- Encloses a wound steel ring core, so that neither the wire wound over it nor shrinking resin presses on the steel.
- Core: 125 mm outside, 85 inside, 55 wide, with 1 mm of foam on every face.
- Over the case go 160 turns of 1.8 mm copper wire, pulled tight.
- An earth strap, 8 x 0.25 mm, leaves the core's outer face at mid-width.
- Room: bore at least 78 mm, outside at most 132 mm, width at most 62 mm.
- The core must go in whole. Resin must stay out.
- Cured in resin at 140 °C.
- 6,000 cores a year.

A closed ring core needs a case that opens, so I split it at mid-width into two cups glued rim to rim. The strap leaves on that same plane. Each rim has a notch 1.8 mm wide and 5 mm deep, and the pair make a 10 mm slot for it. The strap leaves most of that slot open, so the epoxy that glues the rims must also fill it round the strap, to keep the resin out. The notch lies on the axis about which one half turns over to meet the other, so both come from one mould.

Glass-filled PBT stays stiff through the cure and moulds well at 12,000 halves a year. The wall is 1.5 mm throughout. Outside corners are 2.5 mm radius, to lead the wire round, and inside ones 1 mm, which keeps the wall even.

Each half is 30 mm deep with 0.5° of draft. At the rim it measures 130.5 mm outside and 79.5 mm in the bore.

CAD program (build123d, mm):

```python
"""Protection case."""

from math import radians, tan
from build123d import *

CORE_OD = 125
CORE_ID = 85
PROTECT_W = 55
CUSHION_T = 1
CASE_T = 1.5
CASE_DRAFT = 0.5
CASED = CUSHION_T + CASE_T
CORE_R, CORE_BUILD = (CORE_OD + CORE_ID) / 4, (CORE_OD - CORE_ID) / 2
GAP_W = 1.8
GAP_L = 10


def half_cased(width, layer):
    """Half a core with a layer on it, drafted from the middle plane."""
    depth = width / 2 + layer
    with BuildPart() as half:
        with BuildSketch(Plane.XZ) as section:
            with Locations((CORE_R, depth / 2)):
                Trapezoid(CORE_BUILD + 2 * layer + width * tan(radians(CASE_DRAFT)), depth, 90 - CASE_DRAFT)
            fillet(section.vertices().group_by(Axis.Y)[-1], layer)
        revolve(axis=Axis.Z)
    return half.part


width = PROTECT_W

with BuildPart() as case:
    add(half_cased(width, CASED))
    add(half_cased(width, CUSHION_T), mode=Mode.SUBTRACT)
    with BuildSketch(Plane.YZ.offset(CORE_R)):  # notch for the earth strap
        SlotOverall(GAP_L, GAP_W, rotation=90)
    extrude(amount=CORE_BUILD, mode=Mode.SUBTRACT)

result = case.part
```
